Design the fixed centre of a flat-face coolant valve, round which a sprung sleeve with a 4.0 mm bore slides back 7.9 mm, pushed by a plug's nose. All positions run back from the stem's front face, which is flush with the shut sleeve: an outer seal changes hands by 1.2 mm of sleeve travel, and only then may the stem's own 2.2 x 1 O-ring open; the nose's 4.0 mm bore widens to 5.5 mm from 3.6 mm behind its tip, and flow must be full from 1.5 mm short of the stroke's end. The stem is held in an 8 mm bore between a step at 18.07 and a retaining ring at 18.92, carries a spring of 5.5 mm bore and 6.9 mm outside, and lets 2 l/min of water or glycol mix in from behind. It takes 30.5 N rearward when mated and 26 N forward when shut at 20.7 bar; 50,000 are needed a year.

Full flow 1.5 mm short of the end means the thick head must stop where the nose's wide bore then begins, so it is 2.8 mm long. Its O-ring groove starts 1.4 mm back, which keeps the seal in the sleeve until the outer seal has changed hands. The groove is 2.35 mm in diameter, for about 16% squeeze.

Behind a 45 degree cone the shank drops to 2 mm, leaving 9.4 mm² in the 4 mm bore. The foot is 7.95 mm across and 0.7 mm thick, so it has 0.15 mm of end play and its ring can snap home. Five 2 mm windows pass 15.7 mm² mostly into the spring's bore, and the 0.65 mm webs between them help carry the spring.

The stem is 316 stainless, turned from the head toward the collet so that full bar always backs the thin shank. The windows are drilled in a jig.

CAD program (OpenSCAD, mm):

```openscad
// Valve stem.

$fn = 96;

VALVE_BORE = 4.0;
PLAY = 0.05;  // of what slides or slips in
HEAD_D = VALVE_BORE - PLAY;
EDGE = 0.1;  // broken edges
GROOVE_W = 1.2;  // for a cord of 1
VALVE_GROOVE_D = 2.35;
LAND = 0.5;  // beside a groove
STEM_RING_T = 0.38;  // for a bore of 8
SOCKET_L = 29.5;
SLEEVE_Z = 9.7;  // the shut sleeve's face
FOOT_BORE = 8.0;
FOOT_T = 0.7;
STEM_RING_Z = SOCKET_L - LAND - STEM_RING_T;
STEM_Z = SLEEVE_Z;  // flush with the shut sleeve
STEM_L = STEM_RING_Z - STEM_Z;
STEM_D = 2.0;
STEM_FILLET = 0.2;
FOOT_D = FOOT_BORE - PLAY;
STEM_GROOVE_Z = 1.4;  // behind the outer seal, which so lies on the nose before the valve opens
STEM_HEAD_L = 2.8;
WINDOWS = 5;  // in the foot: coolant from behind passes straight into the spring's bore
WINDOW_D = 2.0;
WINDOW_CIRCLE = 4.5;
eps = 0.01;

// Length of a cone between two diameters.
function taper(d1, d2, angle = 45) = abs(d1 - d2) / 2 / tan(angle);

// The outline between the axis and corners of [diameter, z].
module half_section(corners) {
    polygon([
        [0, corners[0][1]],
        for (c = corners) [c[0] / 2, c[1]],
        [0, corners[len(corners) - 1][1]]
    ]);
}

module stem() {
    rotate_extrude()
        half_section([
            [HEAD_D - 2 * EDGE, 0], [HEAD_D, EDGE],
            [HEAD_D, STEM_GROOVE_Z], [VALVE_GROOVE_D, STEM_GROOVE_Z],
            [VALVE_GROOVE_D, STEM_GROOVE_Z + GROOVE_W], [HEAD_D, STEM_GROOVE_Z + GROOVE_W],
            [HEAD_D, STEM_HEAD_L], [STEM_D, STEM_HEAD_L + taper(HEAD_D, STEM_D)],
            // fillet between stem and foot
            for (a = [180 : -3.75 : 90]) [
                STEM_D + 2 * STEM_FILLET * (1 + cos(a)),
                STEM_L - FOOT_T - STEM_FILLET * (1 - sin(a))
            ],
            [FOOT_D, STEM_L - FOOT_T], [FOOT_D, STEM_L]
        ]);
}

module windows() {
    for (i = [0 : WINDOWS - 1])
        rotate([0, 0, i * 360 / WINDOWS])
            translate([WINDOW_CIRCLE / 2, 0, STEM_L - FOOT_T - eps])
                cylinder(d = WINDOW_D, h = FOOT_T + 2 * eps);
}

difference() {
    stem();
    windows();
}
```
